- Body that swings about a robot wrist's bend axis (Y) and carries the twisting tool flange on X. Datum: where the axes cross.
- Bend bearing: 60 mm bore, from Y −59 to −67, with a 65 mm lip seal inboard. The body beside it has its face at Y −59, and the seal's keeper, 94 mm across, stands on that face up to Y −55.
- Beyond it a gear ring: 32 mm bore, six M4 and two 4 mm pins on 46 mm.
- On Y inside that: a shaft in a 26 mm bearing.
- Twist bearing: 76 mm outside, 8 mm wide, front face at X 78. Its keeper has eight M3 on 84 mm.
- Behind it a 71 mm gear, X 58 to 68, driven by a shaft parallel to X at Y −40.8 in 22 mm bearings. Mitre gears, 22 mm across, join that shaft to the one on Y.
- A 24 mm cable follows X and bends ±140°; its fitting is 37 mm across. From X 48 on it runs in a liner, 48 mm outside, that turns with the flange in a seal 54 mm outside and 3 mm wide.
- Peak 70 N·m about Y, 160 across it. Grease inside. 40 a year.

The cable decides the form. Two cheeks would box it in, so one cheek, 28 mm thick, joins the bend trunnion to a 94 mm ring in front, and the other side stays open. The ring has a 50 mm throat for the cable in its liner.

The drive shaft runs in a bore inside the cheek. The bore lies at mid-height, where bending about Y is least, so the cheek still sees only about 70,000 / 13,000 = 5 MPa from it. Sideways it sees 160,000 / 6,100 = 26 MPa.

Stepped diameters of 65, 60 and 32 mm on the trunnion take the seal, the bearing and the gear ring in that order, so everything slides on from one end.

It is sand-cast in A356, since every gram here hangs at the end of the arm. Then the trunnion, ring and shaft bore are milled. The outside is painted. The lip seal runs on plain aluminium, which wears sooner than steel. Each gear room gets a threaded port for grease.

CAD program (build123d, mm):

```python
"""Wrist housing."""

import math
from functools import cache
from typing import NamedTuple
from build123d import *

WAYS = {"+X": ((0, 1, 0), (1, 0, 0)), "-X": ((0, -1, 0), (-1, 0, 0)), "+Y": ((-1, 0, 0), (0, 1, 0)),
        "-Y": ((1, 0, 0), (0, -1, 0)), "+Z": ((1, 0, 0), (0, 0, 1)), "-Z": ((1, 0, 0), (0, 0, -1))}
PITCH = {2.5: 0.45, 3: 0.5, 4: 0.7, 5: 0.8, 6: 1, 8: 1.25, 10: 1.5, 12: 1.75, 14: 2, 16: 2, 20: 2.5, 22: 1, 25: 1}  # coarse to M20, and fine above
TAP_DRILL = {2.5: 2.05, 3: 2.5, 4: 3.3, 5: 4.2, 6: 5, 8: 6.8, 10: 8.5, 12: 10.2, 14: 12, 16: 14, 20: 17.5, 22: 21}
LEAD_IN, STEP_LEAD_IN = 0.5, 0.7  # at a mouth, and at a step deep in a bore
DRAFT = 1.5
STOCK = 3  # on the machined faces of castings


class Holes(NamedTuple):
    """Round holes or seats that open toward way at the points."""
    way: str
    points: list
    d: float
    depth: float
    thread: float = 0  # length of the thread
    cbore: tuple = ()  # diameter, depth
    lead: float = 0  # chamfer or countersink at the mouth
    fit: bool = False  # H7
    through: bool = False


class Gear(NamedTuple):
    """A spur gear; shift and the thinning of its teeth are parts of the module."""
    module: float
    teeth: int
    shift: float
    thinning: float


class Pair(NamedTuple):
    pinion: Gear
    wheel: Gear


def spur_pair(module, pinion, wheel, thinning, shift=0):
    return Pair(Gear(module, pinion, shift, thinning), Gear(module, wheel, -shift, thinning))


def facing(way, at=(0, 0, 0)):
    """way: an axis by name, or the x and z directions of a slanted plane."""
    return Plane(at, *WAYS.get(way, way))


def bolt_circle(way, centre, d, count, first=0):
    turns = [math.radians(first + 360 * k / count) for k in range(count)]
    return [facing(way, centre).from_local_coords((d / 2 * math.cos(t), d / 2 * math.sin(t), 0)) for t in turns]


def both(size):
    return -size, size


def polar(radius, degrees):
    return radius * math.cos(math.radians(degrees)), radius * math.sin(math.radians(degrees))


def tapped(way, points, size, length, through=False):
    return Holes(way, points, size, length if through else length + math.ceil(2.5 * PITCH[size]), thread=length, through=through)


def seat(way, at, d, depth, through=False):
    return Holes(way, [Vector(at)], d, depth, lead=LEAD_IN, fit=True, through=through)


def deep_seats(way, points, d, depth):
    """Seats at the end of wider bores, which the rings pass freely."""
    return Holes(way, points, d, depth, lead=STEP_LEAD_IN, fit=True)


def ports(way, points, wall):
    """Grease goes in at one and comes out at the other."""
    return tapped(way, points, 6, wall, through=True)


def channel(way, at, size, depth):
    """A long grease way, with a thread for its plug at the mouth."""
    return Holes(way, [Vector(at)], size, depth, thread=size + 4)


def zero_hole(way, at):
    """One lies on each side of a joint. At the joint's zero the two are in line, and take the pins of the mastering gauge."""
    return Holes(way, [Vector(at)], 4, 7, fit=True)


def recess(way, at, d, depth, through=False):
    return Holes(way, [Vector(at)], d, depth, through=through)


K7 = 0.004
NIP = 0.03  # each ring of a thin bearing is measured, and gets the shim that leaves its seat this much short, so that the screws clamp it
J6_GEARS = spur_pair(0.8, 15, 87, 0.04, shift=0.2)
SHIM_T = 0.5  # the middle of a set in steps of 0.02; each hypoid and mitre gear has a shim that sets its mesh, and each shaft one that preloads its bearings
BEARING_6900 = (10, 22, 6, 13.8)
BEARING_6000 = (10, 26, 8, 15.1)
WRIST_BEARING = (60, 76, 8, 68)
WRIST_SEAL = (65, 71, 3)
LINER_SEAL = (48, 54, 3)
PASSAGE = 50  # for the torch cable, from the elbow to the flange


def centres(gears):
    return gears.wheel.module * (gears.pinion.teeth + gears.wheel.teeth) / 2


WRIST_R = 47
ARM_INNER = -59
RETAINER_CIRCLE = 84
RING_CIRCLE = 46
J5_BEARING_BACK = ARM_INNER - WRIST_BEARING[2]
TRUNNION_END = J5_BEARING_BACK - SHIM_T
J5_RING_BACK = TRUNNION_END - SHIM_T
CHEEK_R, CHEEK_Y, CHEEK_END, CHEEK_TIP = 34, (-54, -26), 74, 22
HOUSING_X, HOUSING_NOSE = (48, 78), (32, 3)
SHAFT_Y = -centres(J6_GEARS)
SHAFT_BEARINGS = (20, 44, 50)
SHAFT_STEP = 16
BORE_CAP = (24, 7)
MITRE_BACK = 20
MITRE_WAY = 22.5
J6_CHAMBER_D = 72
J6_CHAMBER_X = 54
J6_WHEEL_X = 58
J6_WHEEL_W = 10
J5_SEAT = seat("+Y", (0, ARM_INNER, 0), WRIST_BEARING[1], WRIST_BEARING[2] + SHIM_T - NIP)
J6_PORTS = channel("-Z", (0, SHAFT_Y, -CHEEK_R - 1), 6, CHEEK_R - 7), ports("-Z", [Vector(J6_WHEEL_X + 4, 0, -WRIST_R - 1)], WRIST_R - J6_CHAMBER_D / 2 + 2)  # at the mitre gears and at the wheel
HOUSING_ZEROS = zero_hole("+Z", (0, SHAFT_Y, CHEEK_R + 0.5)), zero_hole("+Z", (J6_WHEEL_X + 4, 0, WRIST_R + 0.5))
NOSE_Y = J5_RING_BACK - HOUSING_NOSE[1]
CROSS_SEAT = seat("-Y", (0, NOSE_Y, 0), BEARING_6000[1] - K7, SHAFT_Y - MITRE_BACK + SHIM_T - NOSE_Y)
CROSS_BORE = recess("-Y", (0, NOSE_Y, 0), MITRE_WAY, SHAFT_Y - NOSE_Y)
J5_RING_HOLES = tapped("-Y", bolt_circle("-Y", (0, TRUNNION_END, 0), RING_CIRCLE, 6, 30), 4, 9.5)
J5_PIN, J5_PIN_SHANK = (4, 10), 6  # the pilot centres the J5 wheel, and two diamond pins share its torque with the screws
J5_RING_DOWELS = Holes("-Y", bolt_circle("-Y", (0, TRUNNION_END, 0), RING_CIRCLE, 2), J5_PIN[0], J5_PIN_SHANK + 1, fit=True)
SHAFT_MOUTH = Holes("-X", [Vector(-CHEEK_R, SHAFT_Y, 0)], BORE_CAP[0], SHAFT_STEP + CHEEK_R, fit=True)
SHAFT_SEAT = deep_seats("-X", [Vector(SHAFT_STEP, SHAFT_Y, 0)], BEARING_6900[1] - K7, SHAFT_BEARINGS[-1] + BEARING_6900[2] + SHIM_T - SHAFT_STEP)
SHAFT_BORE = recess("-X", (-CHEEK_R, SHAFT_Y, 0), 19, J6_WHEEL_X + J6_WHEEL_W + 0.5 + CHEEK_R)
J6_SEAT = seat("+X", (HOUSING_X[1], 0, 0), WRIST_BEARING[1], J5_SEAT.depth)
J6_CHAMBER = recess("+X", (HOUSING_X[1], 0, 0), J6_CHAMBER_D, HOUSING_X[1] - J6_CHAMBER_X)
J6_THROAT = recess("+X", (J6_CHAMBER_X, 0, 0), PASSAGE, J6_CHAMBER_X - HOUSING_X[0] + 2, through=True)
J6_SEAL_SEAT = seat("+X", (J6_CHAMBER_X, 0, 0), *LINER_SEAL[1:])
J6_RETAINER_HOLES = tapped("+X", bolt_circle("+X", (HOUSING_X[1], 0, 0), RETAINER_CIRCLE, 8, 22.5), 3, 7)
UP, DOWN = (Align.CENTER, Align.CENTER, Align.MIN), (Align.CENTER, Align.CENTER, Align.MAX)


def drill(*patterns):
    """Cuts hole patterns into the part that is being built."""
    for h in patterns:
        mouths = [facing(h.way, p) for p in h.points]
        steps = [(h.d, h.thread), (TAP_DRILL[h.d], h.depth)] if 0 < h.thread < h.depth else [(h.d, h.depth)]
        with Locations(*mouths):
            for d, depth in [*steps, *([h.cbore] if h.cbore else [])]:
                Cylinder(d / 2, depth, align=DOWN, mode=Mode.SUBTRACT)
            if h.lead:
                Cone(h.d / 2, h.d / 2 + h.lead, h.lead, align=DOWN, mode=Mode.SUBTRACT)


def block(xs, ys, zs, mode=Mode.ADD):
    with Locations((min(xs), min(ys), min(zs))):
        Box(*(abs(b - a) for a, b in (xs, ys, zs)), align=Align.MIN, mode=mode)


def boss(way, at, d, height, draft=0, mode=Mode.ADD):
    with Locations(facing(way, at)):
        if draft:
            Cone(d / 2, d / 2 - height * math.tan(math.radians(draft)), height, align=UP, mode=mode)
        else:
            Cylinder(d / 2, height, align=UP, mode=mode)


def polygon(plane, points, radius=0):
    if sum(a[0] * b[1] - a[1] * b[0] for a, b in zip(points, [*points[1:], points[0]])) < 0:
        points = points[::-1]
    with BuildSketch(plane) as outline:
        Polygon(*points, align=None)
        if radius:
            fillet(outline.vertices(), radius)
    return outline.sketch


def oblong(plane, width, height, radius=0, at=(0, 0)):
    with BuildSketch(plane) as outline:
        with Locations(at):
            RectangleRounded(width, height, radius) if radius else Rectangle(width, height)
    return outline.sketch


def spun(points, plane=Plane.XY, mode=Mode.ADD):
    """Revolves (radius, height) points about the plane's z axis."""
    revolve(polygon(Plane(plane.origin, plane.x_dir, -plane.y_dir), points), Axis(plane.origin, plane.z_dir), mode=mode)


def ridged(plane, width, height, reach, at=(0, 0)):
    """A slab that is largest on the parting plane and has draft both ways."""
    with BuildPart() as slab:
        extrude(oblong(plane, width, height, at=at), reach, both=True, taper=DRAFT)
    return slab.part


def cast_round(radius, start, end):
    """A round blank along z that is parted along its axis; its ends have draft."""
    with BuildPart() as blank:
        boss("+Z", (0, 0, start - 2), 2 * radius, end - start + 4)
        add(ridged(Plane.YZ, 3 * radius, end - start + 3, radius + 1, (0, (start + end) / 2)), mode=Mode.INTERSECT)
    return blank.part


def lathe_line(start, steps, edge, side, stock=()):
    """(radius, z) along one side of a turned piece, its outer corners broken by edge; side is 1 outside and -1 inside. stock: (diameter, allowance) for grinding."""
    corners, z = [], start
    for *ds, end in steps:
        corners += [(d / 2, at, dict(stock).get(d, 0), way, len(ds)) for d, at, way in ((ds[0], z, 1), (ds[-1], end, -1))]
        z = end
    line = []
    for k, (r, z, extra, way, cone) in enumerate(corners):
        other = k - way
        drop = side * (r - corners[other][0]) if 0 <= other < len(corners) else math.inf
        if drop > 1.5 * edge and cone == 1:
            line += [(r - side * edge, z), (r + side * extra, z + way * (edge + extra))][::way]
        elif not line or line[-1] != (r + side * extra, z):
            line.append((r + side * extra, z))
    return line


def tangent(centre, radius, point, side):
    """Where a line from point touches the circle; side 1 is anticlockwise of the point, seen from the centre."""
    away = Vector(*point) - Vector(*centre)
    angle = math.degrees(math.atan2(away.Y, away.X) + side * math.acos(radius / away.length))
    return centre[0] + polar(radius, angle)[0], centre[1] + polar(radius, angle)[1]


CHEEK_STEPS = [(WRIST_SEAL[0], ARM_INNER - NIP), (WRIST_BEARING[0], TRUNNION_END), (HOUSING_NOSE[0], NOSE_Y)]  # diameter, end


@cache
def wrist_housing_blank():
    outer, inner = CHEEK_Y[0] - STOCK, CHEEK_Y[1]
    with BuildPart() as blank:
        with BuildSketch(Plane.XZ.offset(-inner)) as side:
            low, high = ((CHEEK_END + 2, z) for z in both(CHEEK_TIP))
            Polygon(tangent((0, 0), CHEEK_R, low, -1), low, high, tangent((0, 0), CHEEK_R, high, 1), align=None)
            Circle(CHEEK_R)
        extrude(side.sketch, inner - outer)
        add(ridged(Plane.XY, 2 * CHEEK_END, inner - outer - 0.2, CHEEK_R + 1, (0, (inner + outer) / 2)), mode=Mode.INTERSECT)
        add(Plane((0, 0, 0), (0, 0, 1), (0, -1, 0)) * cast_round(CHEEK_R + 1, 1.5 - CHEEK_Y[0], STOCK - NOSE_Y - 1))
        with BuildPart() as ring:
            add(Plane((0, 0, 0), (0, 0, 1), (1, 0, 0)) * cast_round(WRIST_R, HOUSING_X[0], HOUSING_X[1] + STOCK - 1))
            fillet([e for e in ring.edges() if e.center().X < HOUSING_X[0] + 1 and e.geom_type != GeomType.LINE], 5)
    return blank.part


with BuildPart() as housing:
    add(wrist_housing_blank())
    steps = lathe_line(-CHEEK_Y[0], [(200, -CHEEK_Y[0]), *((d, -y) for d, y in CHEEK_STEPS)], LEAD_IN, 1)[4:]
    spun([(100, -CHEEK_Y[0]), *steps, (0, -NOSE_Y), (0, 100), (100, 100)], facing("-Y"), Mode.SUBTRACT)
    block((HOUSING_X[1], 100), both(100), both(100), Mode.SUBTRACT)
    drill(CROSS_SEAT, CROSS_BORE, J5_RING_HOLES, J5_RING_DOWELS, SHAFT_MOUTH, SHAFT_SEAT, SHAFT_BORE, J6_SEAT, J6_CHAMBER, J6_SEAL_SEAT, J6_THROAT, J6_RETAINER_HOLES, *J6_PORTS, *HOUSING_ZEROS)

result = housing.part
```
